Design the intermediate gear for a card feed, two per machine, 400,000 a year. It takes the motor's drive and passes it on to a fast roller and a slow kicker.

Depths are from the motor's face; all teeth are module 0.6, 20 degrees, with 0.15 mm backlash a pair. All three mates are acetal.

- Motor pinion: 12 teeth, shift +0.3, depth 2.6 to 8, centre distance 21.6. It must turn five times as fast as this gear.
- Roller pinion: 20 teeth, shift +0.3, depth 3.5 to 9.5, distance 24. A 15 mm tyre follows it from 9.5.
- Kicker gear: 48 teeth, unshifted, depth 9 to 13, distance 21.6. It turns at half this gear's speed.

The gear runs on a fixed 2 mm steel pin between faces at depths 3.3 and 12.7. It turns at about 1,000 rpm, dry, and sees 45 mN m when the motor stalls.

The speeds fix two sets of teeth: 60 for motor and roller, 24 for the kicker. I mould both in one piece, so the torque needs no joint. All three mates are acetal, so this one is PA6; unlike plastics wear less on each other when dry.

The 60 teeth are shifted by −0.3 to match the two pinions. They are 3.5 mm wide and end at depth 7.5, before the kicker gear and the tyre, which both reach inside this wheel's radius. The 24 teeth follow for 4.5 mm and share 3 mm with the kicker gear. At stall they carry 45 / 7.2 = 6.3 N, about 10 MPa at the root.

Rings cored from both faces leave a 1.6 mm web in the wheel and even walls, so that the teeth shrink evenly. The bore is 2.2 mm. Small collars, 0.5 mm high, take the end rubbing and leave 0.2 mm of play at each end.

CAD program (CadQuery, mm):

```python
"""Reduction gear; z = 0 is the wheel's outer face, at depth 4, and z grows with depth."""

from math import acos, cos, degrees, pi, radians, sin, tan
import cadquery as cq

THIN = 1.6
MODULE, BACKLASH, SHIFT = 0.6, 0.15, 0.3
WHEEL_TEETH = 60
SMALL_TEETH = 24
WHEEL_W = 3.5
SMALL_W = 4.5
BORE = 2.2
HUB_D = 4.6
COLLAR = 0.5


def lean(height, angle):
    return height * tan(radians(angle))


def polar(radius, angle):
    return radius * cos(radians(angle)), radius * sin(radians(angle))


def peg(d, z0, z1, draft=1):
    """A round core that has this diameter at its tip, z1, and widens toward z0."""
    height = abs(z1 - z0)
    cone = cq.Solid.makeCone(
        d / 2 + lean(height, draft), d / 2, height, cq.Vector(0, 0, z0), cq.Vector(0, 0, z1 - z0)
    )
    return cq.Workplane(obj=cone)


def teeth(count, shift=0, z=0):
    """Outline of a spur gear, 20 degrees, with a tooth on +y."""
    pitch, pressure = MODULE * count / 2, radians(20)
    base, root, tip = pitch * cos(pressure), pitch + MODULE * (shift - 1.25), pitch + MODULE * (shift + 1)
    half = (pi / 2 + 2 * shift * tan(pressure) - BACKLASH / MODULE / 2) / count + tan(pressure) - pressure
    start = max(base, root)
    flank = [(r, degrees(half - tan(acos(base / r)) + acos(base / r))) for r in (start, (2 * start + tip) / 3, tip)]
    foot, step = flank[0][1], 360 / count

    outline = cq.Workplane("XY", origin=(0, 0, z)).moveTo(*polar(root, 90 - foot))
    for i in range(count):
        middle = 90 + i * step
        right = [polar(r, middle - a) for r, a in flank]
        left = [polar(r, middle + a) for r, a in flank]
        if start > root:
            outline = outline.lineTo(*right[0])
        outline = outline.threePointArc(right[1], right[2]).lineTo(*left[2]).threePointArc(left[1], left[0])
        if start > root:
            outline = outline.lineTo(*polar(root, middle + foot))
        outline = outline.threePointArc(polar(root, middle + step / 2), polar(root, middle + step - foot))
    return outline.close()


def groove(outer, z0, z1):
    """The ring that is cored out between a gear's hub and its rim."""
    return peg(outer, z0, z1).cut(peg(HUB_D, z1, z0))


def collar(z):
    return cq.Workplane("XY", origin=(0, 0, z)).circle(HUB_D / 2).extrude(COLLAR)


# Wheel and small gear in one
result = (
    teeth(WHEEL_TEETH, -SHIFT)
    .extrude(WHEEL_W)
    .union(teeth(SMALL_TEETH, z=WHEEL_W).extrude(SMALL_W))
    .cut(groove(MODULE * (WHEEL_TEETH - 9), 0, WHEEL_W - THIN))
    .cut(groove(MODULE * (SMALL_TEETH - 7), WHEEL_W + SMALL_W, WHEEL_W))
    .union(collar(-COLLAR))
    .union(collar(WHEEL_W + SMALL_W))
    .faces(">Z")
    .workplane()
    .hole(BORE)
)
```
